A small motor spins a lidar head through a round rubber belt, 1.5 mm thick. You are designing the pulley on the motor's shaft. The head's drum is 49 mm across and must turn at 600 rpm with the motor near 3,600 rpm. The belt needs 0.003 N m at the drum.

Measure heights from the plate the motor hangs under. The belt's centre runs 2 mm above it, the shaft ends at 3.5 mm, and a cover begins at 4 mm. The shaft is 2 mm in diameter, and its last 3 mm are knurled to 2.03 mm. Two motor screw heads, 4 mm across, stand 8.5 mm either side of the shaft. The pulley must run true, since wobble shows up as uneven scanning, and it is never removed. One per lidar, 2,000 a year, indoors.

Speed fixes the groove. Between cord centres the drum measures 50.5 mm, and a sixth of that is 8.4 mm. A 7 mm groove root gives 8.5 mm, so the motor turns at about 3,565 rpm.

I turn the pulley from free-cutting C360 brass. Groove, flanges and reamed bore come from one chucking, so the groove runs true to the shaft. The 2 mm bore presses onto the knurl with 0.03 mm of interference. The belt's driving pull is only about 0.12 N, so the press fit needs no screw, which would unbalance a part this small.

The pulley is 3 mm high, the length of the knurl, and sits from 0.5 to 3.5 mm above the plate with the belt in its middle. The groove is 1.6 mm wide for the 1.5 mm cord, between 0.7 mm flanges. At 9.5 mm across, the flanges clear the screw heads by 1.75 mm.

The part in build123d (millimetres):

```python
"""Lidar pulley. Its lower face is z = 0, which sits 0.5 mm above the motor's plate."""

from build123d import *

BELT_CORD = 1.5
PULLEY_D = 9.5
PULLEY_ROOT = 7
PULLEY_H = 3
SPIN_SHAFT_D = 2


def rounded_outline(corners):
    """A face through corners (u, v) or (u, v, radius)."""
    with BuildSketch(mode=Mode.PRIVATE) as outline:
        points = [c[:2] for c in corners]
        area = sum(a[0] * b[1] - a[1] * b[0] for a, b in zip(points, points[1:] + points[:1]))
        Polygon(*(points if area > 0 else points[::-1]), align=None)
        for u, v, *radius in corners:
            if radius and radius[0]:
                fillet(outline.vertices().sort_by_distance((u, v, 0))[0], radius[0])
    return outline.sketch


def turned(profile):
    """A solid of revolution about z from corners (r, z)."""
    with BuildPart(mode=Mode.PRIVATE) as part:
        with BuildSketch(Plane.XZ):
            add(rounded_outline(profile))
        revolve(axis=Axis.Z)
    return part.part


# Flanged pulley under the cover
r, root, bore = PULLEY_D / 2, PULLEY_ROOT / 2, SPIN_SHAFT_D / 2
low, high = (PULLEY_H - BELT_CORD - 0.1) / 2, (PULLEY_H + BELT_CORD + 0.1) / 2
with BuildPart() as pulley:
    add(turned([(bore, 0), (r, 0), (r, low), (root, low), (root, high), (r, high), (r, PULLEY_H), (bore, PULLEY_H)]))

result = pulley.part
```
